Two of these sit at the back of every bath circulator, so 4,000 a year. Each one turns the end of a steel fluid tube into a connection that customers can screw onto.

The tube is stainless, 9.5 mm outside and 7.7 mm bore, and is brazed in. The customer's side is a female 1/4-18 NPT elbow, tightened with a spanner on PTFE tape and sometimes swapped. It takes about 8.5 mm of thread. The neighbouring port's axis is 56 mm away.

Water, glycol mix or silicone oil flows through at -30 to 200 °C and under 0.5 bar. A tugged hose puts 50 N on the tip of the hose barb in the elbow, up to 57 mm from the middle of the face that the thread starts from. The port must not narrow the line.

Spanner, thread and socket lie on one axis, so the port is turned from 17 mm hexagon bar. Brass C360 machines fast, brazes to the stainless tube and doesn't gall in a stainless elbow that is swapped now and then.

The socket is 9.6 mm in bore and 8 mm deep. That leaves 0.05 mm round the tube for the filler, and a step stops the tube at its depth. Beyond it the bore is 8 mm, wider than the tube's 7.7 mm, so the port doesn't choke the flow.

A 7 mm length of hexagon stays for the spanner that holds the port, so the elbow's torque doesn't reach the brazed joint. Next to it the 1/4-18 NPT end is 17.5 mm long, with a 3 mm relief of 11.4 mm diameter where the threading tool runs out.

That relief is the weakest section under a tug: 50 × 57 / 110 mm³ = 26 MPa, which is low for brass.

The part in CadQuery (millimetres):

```python
"""Port."""

import math

import cadquery as cq

NPT_D = 13.7
NPT_TAPER = 1 / 16
NPT_CONE = 7
NPT_NOSE = [(NPT_D - 2.8, 0), (NPT_D - (NPT_CONE - 1.2) * NPT_TAPER, -1.2), (NPT_D, -NPT_CONE)]
PORT_AF, PORT_HEX, PORT_NECK, PORT_NECK_D, PORT_THREAD, PORT_BORE = 17, 7, 6, 13, 17.5, 8
RELIEF_D, RELIEF_L, FLUID_TUBE = 11.4, 3, (9.5, 0.9, 19)
SOCKET, BRAZE_GAP = 8, 0.1


def turned(*profile):
    """A round piece from its outline of (diameter, z)."""
    return (
        cq.Workplane("XZ")
        .polyline([(d / 2, z) for d, z in profile])
        .close()
        .revolve(360, (0, 0, 0), (0, 1, 0))
    )


def hexagon(af, start, end):
    return (
        cq.Workplane("XY", origin=(0, 0, start))
        .polygon(6, af / math.cos(math.pi / 6))
        .extrude(end - start)
    )


def pipe_thread(length):
    """Outline of a 1/4-18 NPT male end, from its shoulder."""
    nose = [(d, length + z) for d, z in reversed(NPT_NOSE)]
    return [(RELIEF_D, 0), (RELIEF_D, RELIEF_L), (NPT_D, RELIEF_L), *nose]


back = -PORT_HEX - PORT_NECK
result = (
    turned((0, back), (PORT_NECK_D, back), (PORT_NECK_D, 0), *pipe_thread(PORT_THREAD), (0, PORT_THREAD))
    .union(hexagon(PORT_AF, -PORT_HEX, 0))
    .faces("<Z")
    .workplane(origin=(0, 0, back))
    .cboreHole(PORT_BORE, FLUID_TUBE[0] + BRAZE_GAP, SOCKET)
)
```
